- Drives the wave generator of a robot's base gear from a belt pulley, and lets the wiring through its middle.
- Datum: the gear's mounting face; up is positive, mm.
- Bearing 6808 (40 × 52 × 7): −8.5 to −1.5. Bearing 6807 (35 × 47 × 7): 43 to 50. Their outer rings slide.
- Wave generator: 0.5 to 43, bore 34.98, pressed on.
- Lip seal for a 40 mm shaft: −17 to −10. It keeps the gear's grease off the belt.
- Pulley: −35.5 to −18.5, bore 35, keyway 5 wide and 1.2 deep. It goes on from below, after the seal.
- A Ø27 tube, which turns only with the robot's turret, passes through and ends at −45.
- Up to 3.8 N m and 4,000 rpm.
- 300 a year.

The tube inside and the 35 mm bearing outside leave little metal. A Ø29 bore gives 1 mm of air round the tube and a 3 mm wall. The shaft is turned from C45 tube, which saves boring it out.

An ordinary 5 × 5 key needs a 3 mm keyway, which would break into the bore. A low key needs 1.9 mm and leaves 1.1 mm. Its load is small: 3.8 / 0.0175 = 217 N.

The shaft steps up from below: Ø34.95 for the pulley, Ø40 for seal and bearing, then a Ø43.8 collar. The collar stops the 6808 on one side and the wave generator on the other. The pulley rests against the Ø40 step, and a retaining ring holds it from below.

The lip rubs at π × 0.04 × 4,000 / 60 = 8.4 m/s. Its track is therefore induction-hardened, and plunge-ground together with the bearing's journal. A 1 mm chamfer leads the lip on.

The part in FreeCAD (millimetres):

```python
"""J1 hollow shaft. z runs up from the underside of the robot's base; the gear's mounting face, the brief's datum, lies at z = 167."""

import FreeCAD as App
import Part
from FreeCAD import Vector

LEAD = 0.5
SLIP = (0.03, 0.05)  # comes off a spigot's diameter, up to 30 and over it
TIGHT = 0.02


def broken(*corners):
    """Corners (r, z) or (r, z, chamfer) of a turned section, with the chamfers drawn out."""
    points, out = [Vector(c[0], 0, c[1]) for c in corners], []
    for k, (p, corner) in enumerate(zip(points, corners)):
        if corner[2:]:
            out += [p + (q - p).normalize() * corner[2] for q in (points[k - 1], points[(k + 1) % len(points)])]
        else:
            out.append(p)
    return out


def half_section(points):
    """What is revolved about Z."""
    return Part.Face(Part.makePolygon(points + [points[0]]))


G32_LENGTH = 42
KEY = 5
LOW_KEY = 3
LOW_KEY_PROUD = 1.1
HTD5_WIDTH = 10  # of the belt


def journal(bore):
    """The shaft that the inner ring is pressed on."""
    return bore + (TIGHT / 2 if bore > 10 else TIGHT / 4)


B6808 = (40, 52, 7)  # bore, outside, width
B6807 = (35, 47, 7)
J1_LIP_SEAL = (40, 52, 7)
J1_FACE = 167
J1_BEARING = 158.5


def keyway(d, start, end, depth):
    """A keyway of KEY's width, on the +x side of a shaft."""
    x, r = d / 2 - depth, KEY / 2
    low, high = start + r, end - r
    shape = Part.Wire([
        Part.LineSegment(Vector(x, r, low), Vector(x, r, high)).toShape(),
        Part.Arc(Vector(x, r, high), Vector(x, 0, end), Vector(x, -r, high)).toShape(),
        Part.LineSegment(Vector(x, -r, high), Vector(x, -r, low)).toShape(),
        Part.Arc(Vector(x, -r, low), Vector(x, 0, start), Vector(x, r, low)).toShape(),
    ])
    return Part.Face(shape).extrude(Vector(4, 0, 0))


def spigot(d):
    """The radius of what slides into a bore of d."""
    return (d - SLIP[d > 30]) / 2


J1_SHAFT_FROM, J1_SHAFT_TO, J1_PULLEY_Z, J1_BORE, J1_COLLAR = 127, J1_FACE + G32_LENGTH + 1 + B6807[2], 131.5, 29, 43.8
J1_TEETH = (4, HTD5_WIDTH + 7)
J1_TRACK = (J1_PULLEY_Z + J1_TEETH[1], J1_BEARING - 0.5)  # the lip seal runs here, on a hardened and ground face
J1_CIRCLIP = (33, 40, 1.5)  # DIN 471 for 35: groove, outside, thickness
J1_GROOVE = (J1_CIRCLIP[0] / 2, J1_PULLEY_Z - J1_CIRCLIP[2] - 0.1, J1_CIRCLIP[2] + 0.1)  # radius, from, width
J1_KEYWAY = keyway(B6807[0], J1_PULLEY_Z + 3, J1_PULLEY_Z + 15, LOW_KEY - LOW_KEY_PROUD)
J1_SHAFT = broken(
    (J1_BORE / 2, J1_SHAFT_FROM, LEAD),
    (spigot(B6807[0]), J1_SHAFT_FROM, LEAD),
    (spigot(B6807[0]), J1_GROOVE[1]),
    J1_GROOVE[:2],
    (J1_GROOVE[0], J1_PULLEY_Z),
    (spigot(B6807[0]), J1_PULLEY_Z),
    (spigot(B6807[0]), J1_TRACK[0]),
    (J1_LIP_SEAL[0] / 2, J1_TRACK[0], 1),
    (J1_LIP_SEAL[0] / 2, J1_TRACK[1]),
    (journal(B6808[0]) / 2, J1_BEARING),
    (journal(B6808[0]) / 2, J1_BEARING + B6808[2]),
    (J1_COLLAR / 2, J1_BEARING + B6808[2], 0.3),
    (J1_COLLAR / 2, J1_FACE + 0.5, 0.3),
    (journal(B6807[0]) / 2, J1_FACE + 0.5),
    (journal(B6807[0]) / 2, J1_SHAFT_TO, LEAD),
    (J1_BORE / 2, J1_SHAFT_TO, LEAD),
)

part = half_section(J1_SHAFT).revolve(Vector(0, 0, 0), Vector(0, 0, 1), 360)
part = part.cut(J1_KEYWAY)

result = part
Part.show(result)
```
